- Joins a vertical sleeve, 40 mm outside, to a horizontal guide tube, 28 mm outside. Two are used, 110 mm apart in height.
- Datum: the sleeve's axis at the clamp's mid-height. The tube's axis lies 35 mm to the side; its rear end must stop 19 mm behind the datum.
- A 16 mm shaft slides through the tube and out at the rear. A rubber ring on it, 24 mm outside, strikes the clamp 22.5 mm behind the datum.
- A rope, 2.5 mm thick, runs 46 mm behind the sleeve's axis.
- The lower clamp carries a rope plate on its underside: two M5 threads, 16 mm ahead of and behind the axis, 21.5 mm toward the tube.
- Load on each: 50 Nm of tilt; up to 120 Nm of twist about the sleeve in the worst tool roll.
- 600 a year.

Both bores go into one block of 45 mm square aluminium bar, 91 mm long. The axes are 35 mm apart, so only 0.9 mm of metal is left where the 40.1 and 28.1 mm bores pass each other.

The tube's bore is 41.5 mm deep. The 3.5 mm lip behind it stops the tube at the right place, and its rear face takes the rubber ring's blow. A 17 mm hole lets the shaft through.

Each bore has a 2 mm slit and two M5 screws, 24 mm apart, with sunk heads. Both bores are finished before slitting, while the block is still stiff. The rope plate's threads are in both clamps, so there is one part to make.

Tilt is no trouble: 50 Nm over the tube's bore is about 6 MPa. Twist is the weak point. Two screws at 5 Nm pull with 10 kN and surely hold 2 x 0.15 x 10,000 x 0.02 = 60 Nm. The jaw's leverage adds to that, but 120 Nm isn't shown to hold. So the pinch alone won't do: at assembly the sleeve is also bonded into both clamps with epoxy, on roughened and degreased faces. At a cautious 3 MPa, each joint, 40 mm across and 45 mm long, holds 3 x pi x 40 x 45 x 0.02 = 340 Nm. Even less the slit and the chamfers, that is over twice the need. The screws are tightened while the epoxy is wet, and hold the sleeve until it sets. After that, sleeve and clamps can only be replaced together.

The part in build123d (millimetres):

```python
"""Cross clamp."""

import math
from build123d import *

PITCH = {4: 0.7, 5: 0.8, 6: 1, 8: 1.25, 10: 1.5}
TAP_DRILL = {4: 3.3, 5: 4.2, 6: 5, 8: 6.8, 10: 8.5}
CLEARANCE = {4: 4.5, 5: 5.5, 6: 6.6, 8: 9}
RUN_OUT = 3  # pitches of drilled hole under a blind thread
POINT_ANGLE = 140
LEAD_IN = 0.5
EDGE = 0.5
TUBE_PLAY = 0.1  # clamp bores that take anodised precision tube, which is drawn to +-0.05
SLIT = 2
SHAFT_D = 16
SHAFT_ROOM = 1  # the rear hole's diameter over the shaft's
SLEEVE_D = 40
TUBE_D = 28
ARM_Y = -35
CLAMP_W, JAW = 45, 11
CLAMP_LIP = 3.5  # behind the bearing tube: its shoulder, and the face that the rear buffer strikes
TUBE_BEVEL, SLEEVE_BEVEL = 10, 12
CLAMP_NEAR, CLAMP_FAR = ARM_Y - TUBE_D / 2 - JAW, SLEEVE_D / 2 + JAW
PINCH_THREAD, PINCH_CBORE_D = 5, 9
JAW_SCREW_OFF, JAW_SCREW_PITCH, JAW_SEAT, JAW_THREAD_END = 5, 24, 7.5, 10.5  # pinch screws from below and behind
TUBE_SCREW_Y, SLEEVE_SCREW_Y = ARM_Y - TUBE_D / 2 - JAW_SCREW_OFF, SLEEVE_D / 2 + JAW_SCREW_OFF
ANCHOR_THREAD = 5
ANCHOR_DEPTH = 10
ANCHOR_SCREWS = [(-16, -21.5), (16, -21.5)]
UP = (Align.CENTER, Align.CENTER, Align.MIN)


def point_depth(d):
    return d / 2 / math.tan(math.radians(POINT_ANGLE / 2))


def drilled_depth(thread, depth):
    return depth + RUN_OUT * PITCH[thread]


def half_section(points):
    """The face that a turned shape is revolved from, through (radius, z) points."""
    with BuildSketch(Plane.XZ) as section:
        with BuildLine():
            Polyline(*points, close=True)
        make_face()
    return section.sketch


def tapped_hole(thread, depth):
    """A blind thread down from z = 0, with its countersink, run-out and drill point."""
    r, core, floor = thread / 2, TAP_DRILL[thread] / 2, drilled_depth(thread, depth)
    with BuildPart() as hole:
        revolve(half_section([(0, 0), (r + LEAD_IN, 0), (r, -LEAD_IN), (r, -depth), (core, -depth), (core, -floor), (0, -floor - point_depth(2 * core))]), Axis.Z)
    return hole.part


def pinch_hole():
    """Counterbore, clearance hole and blind thread across a clamp's slit, which lies at z = 0."""
    with BuildPart() as hole:
        add(tapped_hole(PINCH_THREAD, JAW_THREAD_END))
        Cylinder(CLEARANCE[PINCH_THREAD] / 2, JAW_SEAT, align=UP)
        with Locations((0, 0, JAW_SEAT)):
            Cylinder(PINCH_CBORE_D / 2, CLAMP_W / 2 - JAW_SEAT, align=UP)
    return hole.part


def clamp_plan():
    with BuildSketch() as plan:
        with Locations((0, CLAMP_FAR)):
            Rectangle(CLAMP_W, CLAMP_FAR - CLAMP_NEAR, align=(Align.CENTER, Align.MAX))
        chamfer(plan.vertices().group_by(Axis.Y)[-1], SLEEVE_BEVEL)
    return plan.sketch


h = CLAMP_W / 2
with BuildPart() as clamp:
    extrude(clamp_plan(), h, both=True)
    Hole((SLEEVE_D + TUBE_PLAY) / 2)  # the sleeve is pinched and bonded in here with epoxy: the pinch alone may slip under the twist
    chamfer(clamp.edges().group_by(Axis.Z)[0] + clamp.edges().group_by(Axis.Z)[-1], EDGE)
    with BuildSketch(Plane.YZ):
        with Locations((CLAMP_NEAR, h), (CLAMP_NEAR, -h)):
            RegularPolygon(TUBE_BEVEL, 4)
    extrude(amount=h, both=True, mode=Mode.SUBTRACT)
    with Locations(Plane((h, ARM_Y, 0), z_dir=(1, 0, 0))):
        CounterSinkHole((TUBE_D + TUBE_PLAY) / 2, (TUBE_D + TUBE_PLAY) / 2 + LEAD_IN, CLAMP_W - CLAMP_LIP, 90)
    with Locations(Plane((-h, ARM_Y, 0), z_dir=(-1, 0, 0))):
        CounterSinkHole((SHAFT_D + SHAFT_ROOM) / 2, (SHAFT_D + SHAFT_ROOM) / 2 + LEAD_IN, CLAMP_W, 90)
    for side in (-1, 1):
        with Locations(Plane((side * JAW_SCREW_PITCH / 2, TUBE_SCREW_Y, 0), z_dir=(0, 0, -1)), Plane((0, SLEEVE_SCREW_Y, side * JAW_SCREW_PITCH / 2), z_dir=(-1, 0, 0))):
            add(pinch_hole(), mode=Mode.SUBTRACT)
    with Locations(*(Plane((x, y, -h), z_dir=(0, 0, -1)) for x, y in ANCHOR_SCREWS)):
        add(tapped_hole(ANCHOR_THREAD, ANCHOR_DEPTH), mode=Mode.SUBTRACT)
    with Locations((0, ARM_Y, 0)):
        Box(CLAMP_W, TUBE_D + JAW, SLIT, align=(Align.CENTER, Align.MAX, Align.CENTER), mode=Mode.SUBTRACT)
    Box(SLIT, SLEEVE_D, CLAMP_W, align=(Align.CENTER, Align.MIN, Align.CENTER), mode=Mode.SUBTRACT)

result = clamp.part
```
